- Guards a cable loom along the outside of a robot's lower arm and holds it still there, so that it flexes only in the free loops beyond.
- Positions run along the arm from the shoulder axis, and sideways from its centre line.
- Loom: a bundle 25 mm across on the centre line. Free loops begin at 84 and at 720.
- Arm: flat outer face about 120 mm wide, with M8 threads at 204 and 604, 44 mm each side.
- A hose bracket's M6 bolts may pass at 224 and 584, 44 mm each side.
- An earth screw 8 mm high stands under the loom at 350, 12 mm to one side.
- Spatter, knocks, and swinging at 175°/s.
- The cover must be earthed through its fixings.
- Yearly need: 300.

Cables beside a welding head need metal over them, so this is 2 mm DC01 sheet, laser cut and bent, then powder coated. Four bends make a hat section: a channel for the loom, with a foot along each side that stiffens it and takes the screws.

The channel is 48 mm wide and 36 mm high inside. The loom is tied up against its roof, which keeps it clear of the earth screw on the arm.

The roof runs on past the side walls as a tongue at each end, from 86 to 718. Two ties on each tongue grip the loom near where its loop begins, and two more hold it inside. The tongues are open at the sides, so those ties can be reached with the cover in place.

Each foot has 9 mm holes for the M8 screws and 7 mm holes for the hose bracket's bolts. Toothed washers under the screws bite through the coat for the earth.

The model, in CadQuery:

```python
"""Cable cover."""

import math
import cadquery as cq

CLEAR = {3: 3.4, 4: 4.5, 5: 5.5, 6: 6.6, 8: 9, 10: 11, 12: 13.5, 16: 18}
DUCT_T, DUCT_HALF, DUCT_HIGH, DUCT_Z, DUCT_TABS = 2, 26, 38, (156, 650), (86, 718)
TIES_Z, TIE_HALF = (117, 141, 252, 557, 666, 690), 15


def grid(us, vs):
    return [(u, v) for u in us for v in vs]


tie_slots = (
    cq.Workplane("XY")
    .pushPoints(grid((-TIE_HALF, TIE_HALF), TIES_Z))
    .rect(3, 6)
    .extrude(DUCT_T)
    .edges("|Z")
    .fillet(1)
)


def duct_wall():
    """One side of the cable cover, with its foot."""
    inner, outer = DUCT_T, 2 * DUCT_T  # bend radii
    edge = DUCT_HALF - outer
    foot_u, foot_end = DUCT_HALF + inner, DUCT_HALF + inner + 29
    top, bottom = -DUCT_T, 3 * DUCT_T - DUCT_HIGH  # heights of the bend centres
    s = math.sqrt(0.5)
    return (
        cq.Workplane("XZ", origin=(0, DUCT_Z[1], 0))
        .moveTo(edge, top + outer)
        .threePointArc((edge + outer * s, top + outer * s), (DUCT_HALF, top))
        .lineTo(DUCT_HALF, bottom)
        .threePointArc((foot_u - inner * s, bottom - inner * s), (foot_u, bottom - inner))
        .lineTo(foot_end, bottom - inner)
        .lineTo(foot_end, bottom - outer)
        .lineTo(foot_u, bottom - outer)
        .threePointArc((foot_u - outer * s, bottom - outer * s), (DUCT_HALF - DUCT_T, bottom))
        .lineTo(DUCT_HALF - DUCT_T, top)
        .threePointArc((edge + inner * s, top + inner * s), (edge, top + inner))
        .close()
        .extrude(DUCT_Z[1] - DUCT_Z[0])
        .edges("|Z")
        .edges(">X")
        .fillet(5)
        .copyWorkplane(cq.Workplane("XY", origin=(0, 0, bottom - inner)))
        .pushPoints([(44, 204), (44, 604)])
        .hole(CLEAR[8])
        .copyWorkplane(cq.Workplane("XY", origin=(0, 0, bottom - inner)))
        .pushPoints([(44, 204 + 20), (44, 604 - 20)])
        .hole(7)
    )


DUCT_EDGE = [
    (33, DUCT_TABS[0]),
    (33, DUCT_Z[0] - 8),
    (DUCT_HALF - 2 * DUCT_T, DUCT_Z[0] - 3),
    (DUCT_HALF - 2 * DUCT_T, DUCT_Z[1] + 3),
    (33, DUCT_Z[1] + 8),
    (33, DUCT_TABS[1]),
]

cover = (
    cq.Workplane("XY")
    .polyline(DUCT_EDGE + [(-u, v) for u, v in DUCT_EDGE[::-1]])
    .close()
    .extrude(DUCT_T)
    .edges("|Z")
    .edges("<X or >X")
    .fillet(4)
    .copyWorkplane(cq.Workplane("XY", origin=(0, 0, DUCT_T)))
    .pushPoints(grid((-25, 25), (DUCT_TABS[0] + 10, DUCT_TABS[1] - 10)))
    .hole(4)
    .cut(tie_slots)
)

wall = duct_wall()
result = cover.union(wall).union(wall.mirror("YZ"))
```
